We need 1,000 leaves a year that carry the heel of a prosthetic foot, outdoors, under 1,800 N at every heel strike, acting upward 55 mm behind the shin's axis. Seen from that axis at floor level (x forward, z up), the leaf's front end lies under a 38.1 mm wide coupling leaf whose lower face starts at x = 62.5, z = 17.6 and rises 12.2° rearward; two threaded sleeves with 9 mm bodies join them, 11 mm from that end and 19 mm apart. A rubber wedge, bonded on top from x = -4 to -37, pushes down with 2.9 kN centred at x = -19, and the rear end must enter a sole pocket with its top at x = -59.3, z = 13.6, falling 9.3° rearward, with R8 corners.

Bending peaks under the wedge. The load acts 36 mm behind the wedge's middle, which gives 65 N m; the wedge's spread takes off about 12, leaving 53. At 7.9 mm thick and 38.1 wide the section modulus is 399 mm³, so the stress is 133 MPa.

7075-T6 yields at about 500 MPa and is far lighter than steel. The load comes at every step, though, so fatigue decides: the stress swings from 0 to 133 MPa, which is 67 either side of a mean of 67. With a fatigue strength of about 160 MPa and a tensile strength of 570, that is 67/160 + 67/570 = 0.54 of the Goodman line, which leaves room for a milled surface. The leaf is painted, since bare 7075 pits outdoors and cracks start from pits. The leaf is milled from 16 mm bar that already has its temper, along the grain. With its curve it is 13.4 mm deep overall, so the 9.525 mm strip in the program is only a step in the drawing, not the bar to buy. Bent from annealed bar it would yield at about 100 MPa until it was tempered again.

Thickness follows the moment: 5 mm at the screwed front, 7.9 under the wedge, and 4.5 at the heel end. The first 22 mm of the top is flat, to lie against the coupling leaf. An R110 curve then leads down to a straight rear end with R8 corners. The two 9 mm holes are reamed for the sleeves.

CAD program (build123d, mm):

```python
"""Heel spring."""

import math
from build123d import *

BAR_T, LEAF_T, LEAF_W, LEAF_GAP = 9.525, 8.5, 38.1, 0.5
LEAF_BACK = -27.5
LEAF_TOP = 156.5
UPRIGHT = 55.5
SWAN_NECK = 7
SLOPE = 15
NECK_R, ANKLE_R = 49, 32
COUPLING_RUN, COUPLING_T, COUPLING_SWELL, COUPLING_TAPER = 73, 6.7, 2, 2.8
HEEL_FRONT_RUN, HEEL_BEND, HEEL_BEND_R, HEEL_REAR_RUN, HEEL_CORNER = 22, 21.5, 110, 60, 8
HEEL_FRONT_T, HEEL_FLAT, HEEL_BELLY, HEEL_TAPER = 5, 14, 29, 6
HEEL_SCREW_BACK = 11
HEEL_SCREW_Y = 9.5
SLEEVE_D = 9


def tan(degrees):
    return math.tan(math.radians(degrees))


def polar(length, degrees):
    return length * math.cos(math.radians(degrees)), length * math.sin(math.radians(degrees))


def strip_path(start, heading, moves):
    """A line along a leaf, in the side plane: a move is a straight length, or (angle, radius)."""
    with BuildLine() as path:
        here, way = Vector(start), Vector(polar(1, heading))
        for move in moves:
            if isinstance(move, tuple):
                turn = math.copysign(1, move[0])
                centre = here + way.rotate(Axis.Z, 90 * turn) * move[1]
                end = centre + (here - centre).rotate(Axis.Z, move[0])
                RadiusArc(here, end, -turn * move[1])
                way = way.rotate(Axis.Z, move[0])
            else:
                end = here + way * move
                Line(here, end)
            here = end
    return Plane.XZ * path.wire()


def beside(strip, left):
    """The start, heading and moves of a strip that runs this far to the left of another."""
    start, heading, moves = strip
    return (tuple(Vector(start) + Vector(polar(left, heading + 90)))[:2], heading,
            [(move[0], move[1] - math.copysign(1, move[0]) * left) if isinstance(move, tuple) else move for move in moves])


def ankle_strip(ahead, *run, swell=0.0, taper=0.0, gap=0.0):
    """A strip that comes down the upright this far ahead of x = LEAF_BACK, falls back by the gap in the neck, and runs round the ankle."""
    moves = [UPRIGHT - gap / tan(SLOPE), (-SLOPE, NECK_R), SWAN_NECK + swell + gap / polar(1, SLOPE)[1], (90 + taper, ANKLE_R), *run]
    return beside(((LEAF_BACK + gap, LEAF_TOP), -90, moves), ahead - gap)


def end_plane(strip):
    """The end of a strip: x along it, z square to its upper side."""
    path = strip_path(*strip)
    way = path % 1
    return Plane(path @ 1, x_dir=way, z_dir=Vector(-way.Z, 0, way.X) * math.copysign(1, way.X))


COUPLING_BACK = ankle_strip(-LEAF_GAP - COUPLING_T, COUPLING_RUN, swell=COUPLING_SWELL, taper=COUPLING_TAPER)
HEEL_JOINT = end_plane(COUPLING_BACK)  # where the heel spring lies against it
HEEL_TOP = (HEEL_JOINT.origin.X, HEEL_JOINT.origin.Z), 180 - SLOPE + COUPLING_TAPER, [HEEL_FRONT_RUN, (HEEL_BEND, HEEL_BEND_R), HEEL_REAR_RUN]
HEEL = beside(HEEL_TOP, BAR_T / 2)
HEEL_UNDER = beside((*HEEL_TOP[:2], [HEEL_FLAT, (HEEL_BEND, HEEL_BEND_R), HEEL_BELLY, (-HEEL_TAPER, HEEL_BEND_R), HEEL_REAR_RUN - HEEL_BELLY]), HEEL_FRONT_T)
HEEL_END = end_plane(HEEL_TOP)
HEEL_SCREWS = [HEEL_JOINT.location * Pos(-HEEL_SCREW_BACK, side * HEEL_SCREW_Y, 0) for side in (1, -1)]


def strip_stock(strip):
    path = strip_path(*strip)
    with BuildPart() as bar:
        with BuildSketch(Plane(path @ 0, x_dir=(0, 1, 0), z_dir=path % 0)):
            Rectangle(LEAF_W, BAR_T)
        sweep(path=path)
    return bar.part


def leaf_waste(side, way, depth=BAR_T):
    """What is milled off a leaf, to the left (1) or right (-1) of its finished side."""
    (x, z), heading, (first, *moves, last) = beside(side, way * depth / 2)
    back_x, back_z = polar(2, heading)
    path = strip_path((x - back_x, z - back_z), heading, [first + 2, *moves, last + 2])
    with BuildPart() as waste:
        with BuildSketch(Plane(path @ 0, x_dir=(0, 1, 0), z_dir=path % 0)):
            Rectangle(LEAF_W + 2, depth)
        sweep(path=path)
    return waste.part


with BuildPart() as leaf:
    add(strip_stock(HEEL))
    fillet(leaf.edges().filter_by(Axis(HEEL_END.origin, HEEL_END.z_dir)).group_by(Axis.X)[0], HEEL_CORNER)
    add(leaf_waste(HEEL_UNDER, 1), mode=Mode.SUBTRACT)
    with Locations(*HEEL_SCREWS):
        Hole(SLEEVE_D / 2, 3 * LEAF_T)

result = leaf.part
```
